In the base of a robot arm, a servo motor drives the turning axis by a toothed belt. This part joins the motor to four pillars and lets the belt be tightened. Datum: motor axis in its middle position; the driven pulley's axis is at x = -52.5 mm.

- Motor: 60 mm square face, 50 mm pilot 2.5 mm high, four M4 screws on a 70 mm circle at 45°. They come from the motor's side through its 6 mm flange.
- Pillars: 9 mm across, M4 screws, at x = -24 and 8 mm, y = ±44 mm.
- The motor must shift at least 1 mm each way along x.
- Belt force up to 142 N; motor torque 2.7 N m at the peak.
- Dry, closed space. 1,500 a year.

The job is flat, so a laser-cut plate does it, with no tooling. I choose 4 mm S235, zinc plated. The motor screws then find 4 / 0.7 = 5.7 turns of steel thread, and the plate stays thicker than the 2.5 mm pilot. Only the four M4 threads are made after cutting.

A 50.2 mm hole centres the motor. The middle follows the motor's face, and four arms 15 mm wide run out to the pillars.

The adjustment is in the pillar holes: slots 4.5 mm wide that allow 1.25 mm each way along the belt. Motor and plate move as one, so the pilot keeps its fit. Across the belt the slots guide the plate.

The belt's 142 N is held by friction under four M4 screws, about 36 N each. The motor's 2.7 N m turns the plate about the middle of the screws, 47 mm from each, and adds 2.7 / (4 × 0.047) = 14 N, so a screw holds up to 50 N. Tightened to 2 kN, it grips 200 N at a friction of 0.1, so no tensioning screw is needed.

CAD program (OpenSCAD, mm):

```openscad
// A1 motor plate.

$fn = 192;

motor_side = 60;
motor_pilot = 50;
motor_pcd = 70;
motor_plate = 4;  // thickness
tap = 4;          // M4, for the motor's screws
clear = 4.5;      // M4 clearance
travel = 2.5;     // of the motor along the belt
ear_width = 15;
ears = [for (x = [-24, 8], y = [-44, 44]) [x, y]];  // from the motor's axis
eps = 0.01;

module slot(from, to, width) {
    hull()
        for (p = [from, to])
            translate(p) circle(d = width);
}

module outline() {
    intersection() {
        square([motor_side, motor_side + 6], center = true);
        circle(r = motor_pcd / 2 + 4.2);
    }
    for (ear = ears)
        slot(ear / 2, ear, ear_width);
}

// Slides with its motor along the belt, to tension it
module motor_plate() {
    difference() {
        linear_extrude(motor_plate) outline();

        translate([0, 0, -eps])
            linear_extrude(motor_plate + 2 * eps) {
                circle(r = motor_pilot / 2 + 0.1);
                for (ear = ears)
                    translate(ear) slot([-travel / 2, 0], [travel / 2, 0], clear);
                for (a = [45 : 90 : 315])
                    rotate(a) translate([motor_pcd / 2, 0]) circle(d = tap);
            }
    }
}

motor_plate();
```
